A robot's waist motor stands beside the axis and drives a hollow reducer through one gear pair. This part is the large gear, on the reducer's input.

Heights are from the face of the input flange:
- Flange: 92 mm pilot outside, six M5 threads on a 78 mm circle.
- Pinion: module 1.5, 30 teeth, 20° pressure angle, axis 105 mm away, teeth from −4.5 to +12.5 mm.
- A ball bearing, 60 × 78 × 10 mm, steadies the upper end; it lies from +13 to +23 mm.
- A fixed 50 mm tube passes through the middle.
- Room: 100 mm radius.
- Motor peak 22.8 N m, so 84 N m here; up to 820 rpm, in grease.
- 300 a year.

The distance and the pinion fix the teeth: 2 × 105 / 1.5 − 30 = 110. At the 82.5 mm pitch radius, 84 N m is a tooth force of 1,020 N. On a 14 mm face that gives a flank pressure of about 680 MPa, too much for soft steel to last, so the gear is 16MnCr5, turned, hobbed and case-hardened. Pilot and bearing seat are ground afterwards, because hardening distorts them.

The pinion's teeth reach 1.5 mm past the gear's on each side, so small errors in height don't narrow the contact.

A 92 mm recess, 3 mm deep, centres the gear on the flange. The six screw heads are sunk, since they would otherwise hit the bearing's outer ring. A 65 mm shoulder carries the inner ring only. The 53 mm bore clears the fixed tube by 1.5 mm all round.

The part in build123d (millimetres):

```python
"""Centre gear. z = 0 is its lower face, 3 mm below the face of the input flange."""

import math
from collections import namedtuple
from build123d import *

Bolts = namedtuple("Bolts", "frame points d length head face")  # heads bear at z = head of the frame, the thread starts at z = face
CENTRE = [(0, 0)]
WORLD = Location()


def polar(r, angle):
    return r * math.cos(math.radians(angle)), r * math.sin(math.radians(angle))


def circle(pcd, count, start=0.0):
    return [polar(pcd / 2, start + 360 * k / count) for k in range(count)]


LEAD_IN = 0.5
PRESS = 0.02
CLEARANCE = {3: 3.4, 4: 4.5, 5: 5.5, 6: 6.6, 8: 9, 10: 11, 12: 13.5, 16: 18}
COUNTERBORE = {3: 6.5, 4: 8, 5: 9.5, 6: 11, 8: 14, 10: 17}
MODULE = 1.5
GEAR_TEETH = 110
BACKLASH = 0.1
J1_ANGLE = -8
GEAR, GEAR_W, GEAR_HUB, GEAR_HUB_L, GEAR_PILOT, GEAR_BORE = Pos(0, 0, 278) * Rot(0, 0, J1_ANGLE), 14, 60, 26, 92, 53
GEAR_SCREWS = Bolts(GEAR, circle(78, 6), 5, 12, 8, 3)


def broken(points):
    """A corner (x, y, -c) becomes the two ends of a chamfer."""
    out = []
    for k, p in enumerate(points):
        if len(p) > 2 and p[2] < 0:
            for q in (points[k - 1], points[(k + 1) % len(points)]):
                share = -p[2] / math.dist(p[:2], q[:2])
                out.append((p[0] + (q[0] - p[0]) * share, p[1] + (q[1] - p[1]) * share))
        else:
            out.append(p)
    return out


def outline(points, plane=Plane.XY):
    """A closed sketch; a third number rounds that corner, a negative one chamfers it."""
    points = broken(points)
    if sum(a[0] * b[1] - a[1] * b[0] for a, b in zip(points, points[1:] + points[:1])) < 0:
        points = points[::-1]
    with BuildSketch(plane) as shape:
        Polygon(*[p[:2] for p in points], align=None)
        for p in points:
            if len(p) > 2:
                fillet(shape.vertices().sort_by_distance((*p[:2], 0))[0], p[2])
    return shape.sketch


def turned(profile, at=WORLD):
    """A solid of revolution from (radius, height) points."""
    with BuildPart() as solid:
        revolve(outline(profile, Plane.XZ), Axis.Z)
    return at * solid.part


def rods(at, d, z0, z1, points=CENTRE, mode=Mode.ADD):
    with Locations(*[at * Pos(*p, (z0 + z1) / 2) for p in points]):
        Cylinder(d / 2, abs(z1 - z0), mode=mode)


def holes(at, d, z0, z1, points=CENTRE):
    rods(at, d, z0, z1, points, Mode.SUBTRACT)


def local(at, piece):
    return piece.inverse() * at


def cleared(bolts, piece=WORLD, sunk=0):
    """Clearance holes, with counterbores of that height over the heads' seats."""
    holes(local(bolts.frame, piece), CLEARANCE[bolts.d], bolts.face, bolts.head, bolts.points)
    if sunk:
        holes(local(bolts.frame, piece), COUNTERBORE[bolts.d], bolts.head, bolts.head + sunk, bolts.points)


def flank(teeth, r, backlash=BACKLASH):
    """Half the angle that an involute tooth takes at radius r."""
    pitch, pressure = MODULE * teeth / 2, math.radians(20)
    involute = lambda a: math.tan(a) - a
    return (math.pi * MODULE / 2 - backlash) / (2 * pitch) + involute(pressure) - involute(math.acos(min(1, pitch * math.cos(pressure) / r)))


def spur(teeth, inside):
    """The toothed rim of a gear, from that radius outward."""
    pitch, edges = MODULE * teeth / 2, []
    root, foot, top = pitch - 1.25 * MODULE, pitch - 0.9 * MODULE, pitch + MODULE
    side = [(root, flank(teeth, foot) + 0.3 / root), *((r, flank(teeth, r)) for r in (foot, pitch, top))]
    for k in range(teeth):
        a, b, c = ([polar(r, 360 * j / teeth + s * math.degrees(half)) for r, half in side] for j, s in ((k, -1), (k, 1), (k + 1, -1)))
        edges += [Edge.make_three_point_arc(*a[1:]), Edge.make_three_point_arc(*b[:0:-1])]
        edges += [Edge.make_line(p, q) for p, q in ((a[0], a[1]), (a[3], b[3]), (b[1], b[0]), (b[0], c[0]))]
    return Face(Wire(edges), [Wire.make_circle(inside)])


C = -LEAD_IN
GEAR_R = MODULE * (GEAR_TEETH / 2 + 1)
GEAR_PROFILE = [(GEAR_BORE / 2, GEAR_SCREWS.face), (GEAR_PILOT / 2, GEAR_SCREWS.face), (GEAR_PILOT / 2, 0, C), (GEAR_R, 0), (GEAR_R, GEAR_W), (GEAR_HUB / 2 + 2.5, GEAR_W), (GEAR_HUB / 2 + 2.5, GEAR_W + 2), ((GEAR_HUB + PRESS) / 2, GEAR_W + 2), ((GEAR_HUB + PRESS) / 2, GEAR_HUB_L, C), (GEAR_BORE / 2, GEAR_HUB_L, C)]

with BuildPart() as gear:
    add(turned([(min(r, GEAR_R - 6), *rest) for r, *rest in GEAR_PROFILE]))
    cleared(GEAR_SCREWS, GEAR, GEAR_W - GEAR_SCREWS.head)
    extrude(spur(GEAR_TEETH, GEAR_R - 6), amount=GEAR_W)

result = gear.part
```
